Spring contact for one blade of a C20 plug, in a power outlet that also accepts C14 plugs. It is welded to a flat copper bar. In mm, z is the height above the bar, and the origin is the centre of the fork.

- The C20 blade is 2 thick in y and 6 wide in x, with its centre up to 0.5 either way from x 0. It enters along z.
- A C14 blade may enter instead, at right angles: 2 thick in x, centred on x 0, and reaching from y 0 to y 4. It must pass freely, because another contact grips it. That contact stands on the same bar and begins at y 2.6.
- The longest blade ends 4.6 above the bar; the shortest ends at 7.6.
- The fork stands in a plastic pocket, 5.7 in y by 6.6 in x at its mouth and narrowing by 0.5° a side. The pocket closes at z 17.6.
- Three forks together hold the plug with 15 to 60 N, so each gives 5 to 20 N at a friction of 0.3.
- It carries 16 A in air at up to 60 °C.
- 360,000 a year.

Each fork needs a steady grip in a very small pocket. I use 0.7 mm phosphor bronze spring strip, blanked, formed on a multi-slide and tinned after welding. Two leaves rise from a flat base, lean in until they are 0.7 mm apart, then flare to guide the blade.

The noses sit 12.5 mm above the bar, so even the shortest blade passes them by 4.9 mm. A 2 mm blade moves each leaf 0.65 mm. At 6 mm wide, a plain leaf presses with 18,900 × 0.65 / (354 + 395) = 16 N.

The +y leaf has a slot 2.5 mm wide from 3.5 mm up, which lets the C14 blade through with 0.25 mm a side. That leaf presses with about 13 N. Together they hold with (16 + 13) × 0.3 = 9 N.

The heel of the +y leaf reaches y 0.4 + 1.4 + 0.7 = 2.5, only 0.1 mm from the contact that grips the C14 blade. Both are on one bar, so a touch shorts nothing, but a fixture must hold them apart while they are welded.

Bending stress is about 410 MPa, so the strip must be spring hard. It is nearly as high at the foot of the slot, and cracks could start from square corners there. So the corners are rounded to 0.5 mm, and the rounding ends 0.6 mm below the longest blade. Bends have an inner radius of two thicknesses.

The part in OpenSCAD (millimetres):

```openscad
// C20 contact fork. The plain leaf presses with 16 N, the slotted one with 13 N. The +y leaf is slotted, to let a C14 blade pass.

$fn = 96;

CORE_H = 18;
// base, leaf and tip are the flats between the bends
FORK_T = 0.7;
FORK_R = 1.4;
FORK_BASE = 0.8;
FORK_L = 10;
FORK_TIP = 0.8;
FORK_LEAN = 8.1;
FORK_FLARE = 41;
C20_FORK_W = 6;
FORK_SLOT = 2.5;
FORK_SLOT_Z = 3.5;
FORK_SLOT_R = 0.5;  // at the foot of the slot, against cracks
POCKET_W = 5.7;

// An upright vector, leaned by angle towards the middle of the fork.
function leaning(length, angle) = length * [-sin(angle), cos(angle)];

// The leans along a bend, from one flat to the next.
function bend(from, to) =
    let (steps = ceil($fn * abs(to - from) / 360))
    [for (i = [0:steps]) from + (to - from) * i / steps];

// Two facing leaves on a flat base: they lean in until their noses are 0.7 apart, then flare. A blade bends each by 0.65.
module fork(width) {
    radius = FORK_R + FORK_T / 2;
    knee = radius * tan((90 + FORK_LEAN) / 2);
    crown = radius * tan(FORK_FLARE / 2);
    flare = FORK_LEAN - FORK_FLARE;
    heel = [FORK_BASE / 2 + knee, FORK_T / 2];
    nose = heel + leaning(knee + FORK_L + crown, FORK_LEAN);
    tip = nose + leaning(crown + FORK_TIP, flare);

    knee_centre = [FORK_BASE / 2, FORK_T / 2 + radius];
    crown_centre = nose - leaning(crown, FORK_LEAN) - leaning(radius, FORK_LEAN + 90);

    // points on the centre line, each with the lean of the leaf there
    line = [
        [[0, FORK_T / 2], -90],
        for (a = bend(-90, FORK_LEAN)) [knee_centre - leaning(radius, a + 90), a],
        for (a = bend(FORK_LEAN, flare)) [crown_centre + leaning(radius, a + 90), a],
        [tip, flare]
    ];
    inner = [for (p = line) p[0] + leaning(FORK_T / 2, p[1] + 90)];
    outer = [for (i = [len(line) - 1:-1:0]) line[i][0] - leaning(FORK_T / 2, line[i][1] + 90)];

    module leaf() polygon(concat(inner, outer));

    rotate([90, 0, 90])
        linear_extrude(width, center = true) {
            leaf();
            mirror([1, 0]) leaf();
        }
}

module slot() {
    translate([0, POCKET_W, FORK_SLOT_Z])
        rotate([90, 0, 0])
            linear_extrude(POCKET_W)
                hull() {
                    for (side = [-1, 1])
                        translate([side * (FORK_SLOT / 2 - FORK_SLOT_R), FORK_SLOT_R])
                            circle(FORK_SLOT_R);
                    translate([-FORK_SLOT / 2, FORK_SLOT_R])
                        square([FORK_SLOT, CORE_H - FORK_SLOT_R]);
                }
}

difference() {
    fork(C20_FORK_W);
    slot();
}
```
